- Carries one end of the deck of a stocker crane's lift carriage between two side frames. These may stand 1 mm out of step in height, so the beam must swing at both ends.
- Datum: middle of the beam, at the deck's underside.
- Deck: 620 wide, lies on the beam; must keep its place to the pins.
- Pins: 25 diameter, 497 to each side, 3 below datum, in slots 15.2 wide that reach 42 past the pin.
- Drive tub: has four M5 threads to hang by, 65 to each side at 163 below, and 270 at 52 below.
- Cable duct: along the outer face.
- Slings: fasten through two 6.6 holes near each end, 440 to each side, 3 below and 22 above datum.
- Load: half of 330 kg × 10.79 m/s² = 1.8 kN, plus tilting, by estimate 1400 N m / 0.655 m = 2.1 kN; together 3.9 kN.
- Arms sweep 50 above datum.
- Mass is scarce. Clean room, wiped with alcohol.
- 48 a year.

The beam takes 3.9 kN between two pins 994 apart and has to swing on them. I mill it from 6061-T6 plate to 15 thick, which leaves 0.1 on each side in the 15.2 slots. At 48 a year a casting pattern would not pay.

- **Depth:** 174 below the deck, where bending is greatest and where the tub's lower screws sit. Towards the pins it tapers to 70.
- **Raised ends:** the pin lies only 3 below the deck's underside, so its bore would break out of a straight top edge. The ends rise by 32 and leave 22.5 above the bore.
- **Pins:** 1.95 kN / (25 × 15) = 5.2 MPa in the bore, so it needs no bush. The beam ends 6 short of the slot's floor and can swing.
- **Deck:** seven M8 and two 6 mm dowels in the top edge hold and locate it.
- **Mass:** four 90 mm holes save 1.0 kg.

The part in CadQuery (millimetres):

```python
"""Cross beam."""

import cadquery as cq


def either(*sizes):
    return [side * size for size in sizes for side in (-1, 1)]


def mirrored(half):
    """The other half of a symmetric outline, running back."""
    return [(-p[0], *p[1:]) for p in reversed(half)]


DECK_Z = 262
BEAM_T = 15
BEAM_HALF = [(290, -174, 60), (425, -62, 30), (455, -56, 20), (490, -38, 20), (533, -38, 20), (533, 32, 20), (335, 32, 30), (320, 0, 8)]
BEAM_HOLE_D, BEAM_HOLES = 90, [(x, -102) for x in either(77, 210)]
SLING_HOLES = [(x, z) for x in either(440) for z in (-3, 22)]
DECK_SCREWS = [(x, 0) for x in (0, *either(90, 180, 270))]
DOWEL_D, DOWEL_L, DOWEL_PRESS, DECK_DOWELS = 6, 20, 0.02, [(x, 0) for x in either(298)]
DUCT_SCREWS = [(x, 240 - DECK_Z) for x in either(40, 236, 432)]
TUB_HANGERS = [(x, 99 - DECK_Z) for x in either(65)] + [(x, 210 - DECK_Z) for x in either(270)]
PIVOT_X = 497
PIVOT_Z = 259
PIVOT_D = 25


def make_cross_beam():
    corners = BEAM_HALF + mirrored(BEAM_HALF)
    beam = (
        cq.Workplane("XZ")
        .polyline([(x, z) for x, z, _ in corners])
        .close()
        .extrude(BEAM_T / 2, both=True)
    )
    for x, z, radius in corners:
        beam = beam.edges(cq.selectors.NearestToPointSelector((x, 0, z))).fillet(radius)

    # Front face: openings, tub screws (M5, counterbored) and duct screws (M4, tapped blind)
    beam = (
        beam.copyWorkplane(cq.Workplane("XZ", origin=(0, -BEAM_T / 2, 0)))
        .pushPoints(BEAM_HOLES)
        .hole(BEAM_HOLE_D)
        .pushPoints(SLING_HOLES)
        .hole(6.6)
        .pushPoints([(x, PIVOT_Z - DECK_Z) for x in either(PIVOT_X)])
        .hole(PIVOT_D)
        .pushPoints(TUB_HANGERS)
        .cboreHole(5.5, 9.5, 5.5)
        .pushPoints(DUCT_SCREWS)
        .hole(4, 8.5)
        .pushPoints(DUCT_SCREWS)
        .hole(3.3, 10.5)
    )

    # Deck seat: dowels and deck screws (M8, tapped blind)
    return (
        beam.copyWorkplane(cq.Workplane("XY"))
        .pushPoints(DECK_DOWELS)
        .hole(DOWEL_D - DOWEL_PRESS, DOWEL_L / 2)
        .pushPoints(DECK_SCREWS)
        .hole(8, 16)
        .pushPoints(DECK_SCREWS)
        .hole(6.8, 19)
    )


result = make_cross_beam()
```
